- Ends a robot arm's forward swing by running into a fixed buffer.
- Datum: the shoulder axis and the arm's machined pad; angles count from the arm's front toward its upper end.
- The pad has M12 threads on a 221 mm radius at 45, 59 and 101°.
- Two 12 mm dowels stand 12 mm out of it, on the same radius at 71 and 87°.
- The buffer is a sleeve 70 mm across. At the end of travel its axis is at 207 mm radius and 28.3°. It covers heights from 8 to 36 mm above the pad.
- Worst push: the drive's peak of 12.1 kN m, 59 kN at the buffer.
- Free height over the pad is 60 mm; a reducer fills the space within 163 mm of the axis.
- Painted surroundings, dust and splashes.
- Needed: 400 a year.

The buffer's place fixes the striking end. A 70 mm sleeve at 207 mm radius spans 9.7° to its flank, so the block starts at 28.3 + 9.7 = 38°. It runs from there to 108° as part of a ring, 50 mm wide, to take in all screws and dowels.

It is 26 mm thick, which meets 18 mm of the sleeve's height. Milled S235 flat bar makes a cheap block to renew. The push passes 39 mm beside the middle of the dowels, so with no help from friction one of them takes some 60 kN. A 12 mm dowel would press that on 12 x 12 mm of the block, or 417 MPa. That is past the steel's 235 MPa yield: a blow at peak torque might spoil the holes. It would also shear that dowel at some 530 MPa, more than an unhardened one bears. So the arm's designer is asked for 20 mm dowels in the same places, standing 17 mm out and pressed in 18 mm deep. The arm's wall is just 18 mm thick there, so their holes are reamed right through it. These dowels press 176 MPa on the block and 167 MPa on the arm, and are sheared at 191 MPa. The block's holes for them are 18 mm deep. It must not go on an arm that still has 12 mm dowels, as it would be loose on them.

The dowel holes are 20.2 mm, so the block slips on and off without a puller. The screw heads are sunk 12 mm. Two lugs, 10 mm high, stand on the face.

The model, in OpenSCAD:

```openscad
// J2 stop block.

$fn = 96;
eps = 0.01;

SEAT_PLAY = 0.2;
CLEAR = 13.5;  // M12
SINK = [20, 12];  // counterbore: diameter, depth
POINT = tan(31) / 2;  // a drill's point, in diameters

inner = 196;
outer = 246;
start = 38;
end = 108;
high = 26;
screws = [45, 59, 101];
lugs = [[66, 76], [81, 92]];
lug_high = 10;
dowels = [71, 87];
STOP_DOWEL = [20, 17];  // diameter, and how far it stands out of the arm; two under the block take the blow; they are fast in the arm, and the block slips over them

function polar(r, angle, centre = [0, 0]) = centre + r * [cos(angle), sin(angle)];

function arc(r, from, to, centre, steps = $fn / 4) =
    [for (i = [0:steps]) polar(r, from + (to - from) * i / steps, centre)];

// The points of an arc about the origin, without its ends.
function between(r, from, to, steps = $fn) =
    [for (i = [1:steps - 1]) polar(r, from + (to - from) * i / steps)];

// Part of a ring, with round corners.
module sector(inner, outer, start, end, r) {
    a = asin(r / (outer - r));
    b = asin(r / (inner + r));
    polygon(concat(
        arc(r, start - 90, start + a, polar(outer - r, start + a)),
        between(outer, start + a, end - a),
        arc(r, end - a, end + 90, polar(outer - r, end - a)),
        arc(r, end + 90, end - b + 180, polar(inner + r, end - b)),
        between(inner, end - b, start + b),
        arc(r, start + b + 180, start + 270, polar(inner + r, start + b))
    ));
}

module stop_hole() {
    translate([0, 0, -1])
        cylinder(d = CLEAR, h = high + 1);
    translate([0, 0, high - SINK[1]])
        cylinder(d = SINK[0], h = SINK[1] + eps);
}

module stop_dowel_hole() {
    d = STOP_DOWEL[0] + SEAT_PLAY;
    depth = STOP_DOWEL[1] + 1;
    rotate_extrude()
        polygon([[0, -eps], [d / 2, -eps], [d / 2, depth], [0, depth + POINT * d]]);
}

module stop_lugs() {
    for (lug = lugs)
        sector(inner + 3, outer - 3, lug[0], lug[1], 4);
}

difference() {
    union() {
        linear_extrude(high)
            sector(inner, outer, start, end, 8);
        translate([0, 0, high - eps])
            linear_extrude(lug_high + eps)
                stop_lugs();
    }
    for (a = screws)
        translate(polar((inner + outer) / 2, a))
            stop_hole();
    for (a = dowels)
        translate(polar((inner + outer) / 2, a))
            stop_dowel_hole();
}
```
